The yaw joint of a robot's hand is a hydraulic actuator with a single vane, and this fixed piece parts its two chambers and ends the vane's travel. It stands between a barrel of 96 bore, a hub of 56 and two end caps 60 apart; the vane is 22 wide with 4 mm radii at its root, must turn 90° each way from opposite the piece, and must be stopped before 91°. Oil enters through the barrel by 5.5 holes at mid-length, 25 to each side of the piece's centreline. At 230 bar it must hold 1,050 N·m, and it houses a frame seal 2.5 thick, with a 3.9 × 2 sliding bar on the hub's side. Twenty a year.

Screws through the barrel would be leak paths, so the stop is held from its ends, by two 8 mm dowels into each cap. They lie 36 from the axis and share 1,050 N·m: 7.2 kN each, or 144 MPa in shear. They carry most when the oil holds the vane against a flank: the vane pushes there with 33 kN, 32 from the axis, and square to that the oil pushes the stop with 28 kN. The two torques cancel, but the forces do not: without help from the barrel, the dowel in each cap on the vane's side takes 22 kN, or 440 MPa in shear. Hardened pins bear that, and so do the caps of 7075-T6: 22 kN on 8 × 7.5 is 370 MPa, and they yield at about 500.

In section it fills the part of the ring that the vane never sweeps. Its flanks are the vane's own faces at 90.4°, so they meet flat, and corners of 4.5 by the hub clear the vane's root.

It follows the barrel, 0.05 clear of it, only over the middle 30 mm. Beyond that its wings curve away, and by the oil holes they leave 2.6 mm for the flow.

A groove 4 wide and 4.5 deep runs right round for the seal. The stop is 59.9 long, which leaves 0.05 at each cap for the rubber to bridge. It is milled from 42CrMo4, because the vane strikes it.

The part in CadQuery (millimetres):

```python
"""Wrist stop."""

import math
import cadquery as cq

BOTH = (1, -1)
LEAD_IN = 0.5
DOWEL = (8, 18)
YAW_RANGE = 90
WRIST_OVERRUN = 0.4  # degrees from the end of a wrist joint's range to its stop, where the yoke is about to meet the actuator
VANE_SEAL_W = 4.5
STOP_GROOVE = 4
VANE_PLAY = 0.15
STOP_PLAY = 0.05
VANE_ROOT = 4  # radius between a vane and its hub

bore, hub, length = 96, 56, 60
vane = 22  # its width
stop = (30, DOWEL, 32, 17, 7.5)  # width at the bore, dowel, x and y of the dowels, their length in the cap
travel = (YAW_RANGE + WRIST_OVERRUN,) * 2  # degrees from the middle, clockwise and anticlockwise, at which the vane meets its stop
wing = 14  # centre of the arc by which the stop's wings fall away from the bore, to leave the ports open

width, (dowel_d, dowel_length), dowel_x, dowel_y, in_cap = stop
outside, half = bore / 2 - STOP_PLAY, length / 2 - STOP_PLAY
wing_r = math.hypot(math.sqrt(outside ** 2 - width ** 2 / 4) - wing, width / 2)

part = (
    cq.Workplane("XY")
    .circle(outside)
    .circle(hub / 2 + VANE_PLAY)
    .extrude(half, both=True)
    .intersect(cq.Workplane("XY").center(wing, 0).circle(wing_r).extrude(length, both=True))
)
for s, angle in zip(BOTH, travel):  # the vane at each end of its travel, and all that it has swept
    swept = (
        cq.Workplane("XY")
        .center(bore / 2, s * (bore - vane) / 2)
        .rect(bore, bore)
        .extrude(length, both=True)
        .rotate((0, 0, 0), (0, 0, 1), s * (180 - angle))
    )
    part = part.cut(swept)

corners = cq.selectors.NearestToPointSelector((vane / 2, hub / 2, 0)) + cq.selectors.NearestToPointSelector((vane / 2, -hub / 2, 0))
part = part.edges("|Z").edges(corners).fillet(VANE_ROOT + LEAD_IN)  # clear of the vane's root

# the seal's groove runs right round
web = (hub / 2 + VANE_SEAL_W, bore / 2 - VANE_SEAL_W)
groove = (
    cq.Workplane("XZ")
    .center(sum(web) / 2, 0)
    .rect(bore / 2, 2 * length)
    .rect(web[1] - web[0], length - 2 * VANE_SEAL_W)
    .extrude(STOP_GROOVE / 2, both=True)
)
part = part.cut(groove)

# Reamed a little deeper than the dowel goes in, and drilled deeper still.
depth = dowel_length - in_cap
stop_points = [(dowel_x, dowel_y * s) for s in BOTH]
for s in BOTH:
    end = cq.Plane(origin=(0, 0, s * half), xDir=(1, 0, 0), normal=(0, 0, s))
    part = (
        part.copyWorkplane(cq.Workplane(end))
        .pushPoints(stop_points)
        .cskHole(dowel_d, dowel_d + 2 * LEAD_IN, 90, depth + 0.5)
        .pushPoints(stop_points)
        .hole(dowel_d - 0.4, depth + 2.5)
    )

result = part
```
